- Small coil that magnetises one pole of an electron beam deflector.
- Each sits on a ferrite rod, 4.0 in diameter, which stands 11.5 out of a plastic former, pointing away from the beam.
- Rods stand in rings, at levels 14 apart along the beam. In the tightest ring there are eight, 45° apart, with their feet 16.5 from the beam's axis. In the others there are four, with their feet 9 or 10 from the axis.
- The same coil must fit every rod and start at its foot.
- Magnetising force: 48 ampere-turns from at most 0.06 A.
- Still air, with no fan; the vacuum is inside a tube along the beam.
- 20 per microscope, 1,200 a year.

48 ampere-turns at 0.06 A take 800 turns. The coil is wound from 0.18 mm copper wire on a mandrel and impregnated, so it holds its shape without a bobbin, which would use up winding room.

The ring of eight sets the outside diameter. At 13 across, neighbouring coils come within 0.6 of each other at their inner ends; at 14 they would collide. It also leaves 1 between levels. The bore is 4.1, which gives the glue 0.05 all round the rod. The length of 10 leaves 1.5 of rod showing.

The winding section is 4.45 × 10 = 44.5 mm². The wire needs 800 × 0.18² = 26 mm², and the rest is for enamel, resin and uneven layers.

Heat is no concern: 21.5 m of this wire has about 14.5 Ω, and 0.06² × 14.5 = 0.05 W.

The model, in CadQuery:

```python
"""Deflection coil."""

import cadquery as cq

CORE_D = 4
POLE_COIL = (13, 10)
GLUE_PLAY = 0.1

result = (
    cq.Workplane("XY")
    .circle(POLE_COIL[0] / 2)
    .circle((CORE_D + GLUE_PLAY) / 2)
    .extrude(POLE_COIL[1])
)
```
